Eight of these carry a tray with a hose retraction unit above a robot's forearm, in four pairs, left and right; 2,400 a year. The forearm's machined top is 100 mm below the tray's underside.

Across the forearm, measured from its middle plane, the forearm has M6 threads at 44 mm and the tray has 6.6 mm holes at 62 mm, directly over one another lengthwise. Nothing should stand out beyond 80 mm. The lower screw goes in from above, before the tray is laid on. Each strut takes up to 150 N along the forearm and 60 N across it, in damp air with some spatter.

Each strut joins two level faces 100 mm apart, so I fold a channel: an upright web with a flange at either end, both turned inward. The web's outer face is at 76 mm, inside the 80 mm limit.

The lower flange is 42 mm long and the upper one 24 mm. The upper therefore ends 52 mm from the middle plane, and the head of the lower screw, which reaches 49 mm, can be driven straight from above. Both holes sit 10 mm from the flange's end.

The web is 40 mm wide along the forearm, where the larger pull acts, and stiff that way, so the flanges twist instead. Both twist through the same angle, so the shorter one takes more: from screw to mid-web the upper has 12.5 mm and the lower 30.5 mm, which gives the upper 30.5 / 43 of 150 N × 100 mm, or 10,640 N mm. On 40 × 3² / 3 = 120 mm³ that is 89 MPa in shear, where S235 yields at about 136 MPa. Across, with both ends held, 60 N × 50 mm on 60 mm³ is 50 MPa. So 3 mm S235 is enough, laser cut, bent twice and zinc plated. One shape serves both sides.

CAD program (CadQuery, mm):

```python
"""Strut."""

import cadquery as cq

ELBOW_OFFSET = 250
CLEAR = {3: 3.4, 4: 4.5, 5: 5.5, 6: 6.6, 8: 9, 10: 11, 12: 13.5, 16: 17.5, 20: 22}

TUBE_R = 80
STRUT_Y = 44
STRUT_Z = 82
TRAY_Z = 432
STRUT_T = 3
STRUT_TOP_Y = 62


def make_strut():
    """A channel on its web; x points up from the web's middle, z toward the forearm's middle plane."""
    t, half, web = STRUT_T, (TRAY_Z - ELBOW_OFFSET - STRUT_Z) / 2, TUBE_R - 4
    channel = (
        cq.Workplane("XZ")
        .polyline([
            (-half, 0), (half, 0), (half, 24), (half - t, 24),
            (half - t, t), (-half + t, t), (-half + t, 42), (-half, 42),
        ])
        .close()
        .extrude(20, both=True)
    )

    # bends: inside radius t, outside radius 2 t
    channel = channel.edges("|Y").edges(">>Z[1]").fillet(t)
    channel = channel.faces("<Z").edges("|Y").fillet(2 * t)

    # rounded flange corners
    channel = channel.edges("|X").edges(">>Z[-1] or >>Z[-2]").fillet(3)

    # one clearance hole in each flange
    for x, z in [(-half, web - STRUT_Y), (half - t, web - STRUT_TOP_Y)]:
        channel = channel.cut(
            cq.Workplane("YZ", origin=(x, 0, z)).circle(CLEAR[6] / 2).extrude(t)
        )
    return channel


result = make_strut()
```
